Between a drone's slide-in battery and its circuit boards lies one floor that carries both. Datum, in mm: the ground under the rotor pattern's middle; x left, y aft, z up.

- Battery: 0.19 kg, 37.8 wide, underside at z 18.4, pushed in from the tail at y 52.5 until its nose stands at y −30. It weighs 3.7 N at 2 g.
- Tunnel walls 44.8 apart, closing to 41.1 at y 52.5.
- Body posts with 1.3 holes: (±15.5, −35) ending at z 18.3; (±25.6, 47.3) at z 17.
- Power plug standing at z 18.3: holes (±9.5, −34.5), solder tags down through (±2.6, −34).
- Motor board below, 36 wide, top z 13.8: holes (±15, −1), (±15, 49).
- Flight board's dampers, top z 14.6: (±13.5, −44), (±13.5, −12).
- Card reader, top z 17.1: holes (±8.6, −54), front edge y −58.4.
- Rear arm wires pass beyond x ±18.8, y 32.8 to 40.8.
- Front arm wires and module leads pass beyond x ±16, y −44 to −38.4, and as far back as y −37 beyond x ±20.
- Belly screw posts, 7.1 across, at (±16, −53); lamp and camera leads pass behind them, beyond x ±11, y −49 to −47.
- Screws: thread-forming, 1.7; 6 long through the dampers, 5 into the body posts, 4.5 elsewhere.
- 30,000 a year.

With boards below and a sliding battery above, the top has to stay smooth and the fixings have to hang underneath. I mould a plate in PC-ABS, 1.2 mm thick, with its top at z 18.3, just under the pack.

A plate that thin holds no thread. Each board therefore gets posts that end at its own height, and the plug's screws run down into posts too. Only the card reader's posts stand upward, ahead of the battery.

Two ribs, 2.8 mm deep, run lengthwise and stop 0.5 mm above the motor board. They stiffen the plate under the battery's weight. At the tail the floor turns down at 30°, so the pack's nose rides up onto it.

The rear body posts lie outside the tunnel and lower down, so two ears step out to them. Notches let the arm wires past, and fifteen slots go through the plate.

The part in CadQuery (millimetres):

```python
"""Bay floor."""

from math import radians, tan
import cadquery as cq

WALL = 1.3
DRAFT = 1.0
RIB_ROOT = 0.3
PILOT = 1.3
CLEAR = 1.9
BOSS = 3.6
HULL_HALF, MOUTH_HALF, TAPER_Y = 23.7, 21.9, 18.0  # half widths at the belly seam, and where the flanks begin to close in
SEAM_Z = 17.0
MOUTH_Y = 52.5
FLOOR_SCREW, FLOOR_REAR_SCREW = (15.5, -35), (25.6, 47.3)  # the bay floor hangs from the chassis
REAR = dict(pivot=(34.2, 36.8))
LEAD_IN = 30
BOARD_Z = 12.8
BOARD_T = 1.0
ESC_Y = 24.0
ESC_HOLE = (15.0, 25.0)
FLIGHT_Y = -28.0
FLIGHT_HOLE = (13.5, 16.0)
GROMMET_FLANGE = 0.8
BAY_FLOOR_Z, BAY_FLOOR_T, BAY_FLOOR_Y = SEAM_Z + 0.1, 1.2, (-47.0, MOUTH_Y)
PLUG_EAR, PLUG_TAG = (9.5, -34.5), -34.0
READER_Y, READER_SCREW, READER_POST = (-58.4, -43.0), (8.6, -54.0), 2.8


def both(points):
    """The whole outline from its left half."""
    return points + [(-x, y) for x, y in reversed(points)]


def pairs(*points):
    return [(side * x, y) for x, y in points for side in (1, -1)]


def lean(height, angle=DRAFT):
    return height * tan(radians(angle))


def post(at, root, tip, d=BOSS):
    """A screw boss, d across at its tip."""
    height = abs(tip - root)
    return cq.Solid.makeCone(d / 2 + lean(height, 0.6), d / 2, height, cq.Vector(*at, root), cq.Vector(0, 0, tip - root))


def pilot(at, mouth, floor, d=PILOT, taper=0.6):
    """The cored hole for a thread-forming screw, with its lead-in; d holds 2 below the mouth."""
    way, wide, narrow = 1 if floor > mouth else -1, d / 2 + lean(1.8, taper), d / 2 - lean(abs(floor - mouth) - 2, taper)
    profile = [(0, mouth - way * 0.1), (wide + 0.3, mouth - way * 0.1), (wide, mouth + way * 0.2), (narrow, floor), (0, floor)]
    return cq.Workplane("XZ").polyline(profile).close().revolve(360, (0, 0), (0, 1)).translate((*at, 0))


def corners_of(half, y=0.0):
    return pairs(*[(half[0], y + way * half[1]) for way in (1, -1)])


def esc_screws():
    return corners_of(ESC_HOLE, ESC_Y)


def flight_screws():
    return corners_of(FLIGHT_HOLE, FLIGHT_Y)


BAY_FLOOR_PLAN = both([(READER_SCREW[0] + 2, READER_Y[0]), (READER_SCREW[0] + 2, BAY_FLOOR_Y[0]), (16, BAY_FLOOR_Y[0]), (16, -38.4), (HULL_HALF - WALL - 0.7, -36.4),
                       (HULL_HALF - WALL - 0.2, TAPER_Y), (MOUTH_HALF - WALL - 0.2, BAY_FLOOR_Y[1])])


def floor_line(lift=0.0):
    """The bay floor's top from the side; its end turns down as a ramp for the pack."""
    top = BAY_FLOOR_Z + BAY_FLOOR_T + lift
    knee = BAY_FLOOR_Y[1] - 2.7 + lean(lift, LEAD_IN / 2)
    return [(READER_Y[0] - 20, top), (knee, top), (knee + 6, top - lean(6, LEAD_IN))]


def make_bay_floor():
    """Carries the pack and its plug above, and both boards and the card reader below."""
    top, back = BAY_FLOOR_Z + BAY_FLOOR_T, BOARD_Z + BOARD_T
    ear_x, ear_y = FLOOR_REAR_SCREW
    below = cq.Workplane("XY", origin=(0, 0, 10))

    # plate
    plan = (
        below.polyline(BAY_FLOOR_PLAN).close().extrude(10)
        .edges("|Z").filter(lambda e: min(abs(e.Center().y - READER_Y[0]), abs(e.Center().y + 36.4)) < 0.01).fillet(1)
        .edges("|Z").filter(lambda e: abs(e.Center().x) > 15 and e.Center().y < BAY_FLOOR_Y[0] + 0.5).fillet(2)
    )
    floor = cq.Workplane("YZ").polyline(floor_line() + floor_line(-BAY_FLOOR_T)[::-1]).close().extrude(25, both=True).intersect(plan)

    # ribs
    for side in (1, -1):
        root = cq.Plane(origin=(side * 18.1, (ear_y - 33) / 2, BAY_FLOOR_Z), xDir=(1, 0, 0), normal=(0, 0, -1))
        floor = floor.union(cq.Workplane(root).rect(1.2, ear_y + 33).extrude(BAY_FLOOR_Z - back - 0.5, taper=DRAFT))
    floor = floor.edges().filter(
        lambda e: 17 < abs(e.Center().x) < 19 and -34 < e.Center().y < ear_y + 0.1 and abs(e.Center().z - BAY_FLOOR_Z) < 0.01
    ).fillet(RIB_ROOT)

    # rear ears
    ear = (
        cq.Workplane("XY", origin=(17.5, ear_y - 2.2, SEAM_Z - BAY_FLOOR_T))
        .box(ear_x + 2.1 - 17.5, 4.4, BAY_FLOOR_T, centered=False)
        .edges("|Z and >X").fillet(2)
    )
    pad = (
        cq.Workplane("XY", origin=(17.5, ear_y - 2.2, SEAM_Z))
        .box(ear_x - 17.5, 4.4, BAY_FLOOR_Z - SEAM_Z, centered=False)
        .intersect(plan)
    )
    for feature in (ear, pad):
        floor = floor.union(feature).union(feature.mirror("YZ"))

    # screw posts and their pilots
    hanging = [(esc_screws(), back), (flight_screws(), back + GROMMET_FLANGE)]
    for places, tip in (*hanging, (pairs(PLUG_EAR), top - 3.3)):
        for at in places:
            floor = floor.union(cq.Workplane(obj=post(at, BAY_FLOOR_Z, tip)))
    for at in pairs(READER_SCREW):
        floor = floor.union(cq.Workplane(obj=post(at, top, top + READER_POST)))
    for places, tip in hanging:
        for at in places:
            floor = floor.cut(pilot(at, tip, top + 0.1))
    for at in pairs(PLUG_EAR):
        floor = floor.cut(pilot(at, top, top - 3.4))
    for at in pairs(READER_SCREW):
        floor = floor.cut(pilot(at, BAY_FLOOR_Z, top + READER_POST + 0.1))

    # screw holes, plug tag, vents and rear pivot notches
    screws = below.pushPoints(pairs(FLOOR_SCREW, FLOOR_REAR_SCREW)).circle(CLEAR / 2).extrude(10)
    tag = below.center(0, PLUG_TAG - 0.25).rect(10, 3.5).extrude(10).edges("|Z").fillet(1)
    vents = (
        below.pushPoints([(x, y + 9) for x in (-8, -4, 0, 4, 8) for y in (-24, 2, 24)])
        .rect(2, 18).extrude(10).edges("|Z").fillet(0.9)
    )
    notches = below.pushPoints(pairs((21.9, REAR["pivot"][1]))).rect(6.2, 8).extrude(10)
    return floor.cut(screws).cut(tag).cut(vents).cut(notches)


result = make_bay_floor()
```
